- Plain bearing between a pool cleaner's wheel and a fixed plastic axle.
- Lengths run outward from the inner face of the wheel's hub.
- Axle: 30 mm across at −1.8 mm, tapering evenly to 29.3 mm at 35 mm.
- Hub: bore 34.6 mm at its inner face, tapering to 33.9 mm at 35 mm. Two opposite slots at the inner face are 4.3 mm wide and 2.35 mm deep, out to radius 19 mm.
- Thrust: inward on a fixed ring at −1.8 mm, radius 18.4 to 21.4 mm; outward on a cap at 35.5 mm.
- Load: up to 280 N across the axle, with set-down, track and gear forces added. Speed 20 rpm.
- Lubricated by pool water, which may carry sand.
- 120,000 a year.

Axle and hub both taper because they are moulded, and a straight bush would bear at one end only. So I taper this one inside and out. The play on the axle stays close to 0.15 mm of radius over the whole length, and the outside is about 0.02 mm tight in the hub all the way.

Acetal runs on wet plastic without grease. The pressure is small: 280 N on 30 x 35 mm is 0.27 MPa, at 0.03 m/s. The wall is a little over 2 mm.

A flange 1.5 mm thick, out to radius 22 mm, covers the thrust ring with 0.3 mm of play. With 0.5 mm at the cap, the wheel can float 0.8 mm along the axle. Two keys under the flange make the bush turn with the wheel even if the press fit relaxes.

One core forms the entire bore, so no joint line runs across the bearing face.

The model, in build123d:

```python
"""Wheel bush."""

import math
from build123d import *

HUB_L = 35
STUB_D = 30
BUSH_D, THRUST_R = 34.6, (18.4, 21.4)  # the bush's flange runs on a ring round the stub axle
DRAFT = 0.7


def outline(points, plane=Plane.XY):
    return Wire.make_polygon([plane.from_local_coords(p) for p in points])


def rounded(x0, x1, y0, y1, z, r):
    wire = outline([(x0, y0, z), (x1, y0, z), (x1, y1, z), (x0, y1, z)])
    return wire.fillet_2d(r, wire.vertices()) if r else wire


def pad(x0, x1, y0, y1, z0, z1, r=0.0, draft=DRAFT):
    """A block with round corners that has these sizes at z0 and narrows toward z1 by draft."""
    d = abs(z1 - z0) * math.tan(math.radians(draft))
    x0, x1, y0, y1 = min(x0, x1), max(x0, x1), min(y0, y1), max(y0, y1)
    return Solid.make_loft([rounded(x0, x1, y0, y1, z0, r), rounded(x0 + d, x1 - d, y0 + d, y1 - d, z1, r and r - d)], ruled=True)


def ring_of(solid, count, first=0.0):
    return [solid.rotate(Axis.Z, first + 360 * k / count) for k in range(count)]


def bush_keys(play=0.0):
    """Two keys under the flange of a wheel's bush, which keep it from turning in the hub."""
    return ring_of(pad(BUSH_D / 2 - 1, BUSH_D / 2 + 1.6 + play, -2 - play, 2 + play, -0.5, 2.2 + play, 0, 2), 2)


bore, outside, shank = STUB_D / 2 + 0.15, BUSH_D / 2, HUB_L
with BuildPart() as bush:
    with BuildSketch(Plane.XZ):
        Polygon((bore + 0.5, -1.5), (THRUST_R[1] + 0.6, -1.5), (THRUST_R[1] + 0.6, 0), (outside + 0.02, 0), (outside - 0.32, shank - 1), (outside - 0.8, shank), (bore - 0.37, shank), (bore, -1), align=None)
    revolve(axis=Axis.Z)
    add(bush_keys())

result = bush.part
```
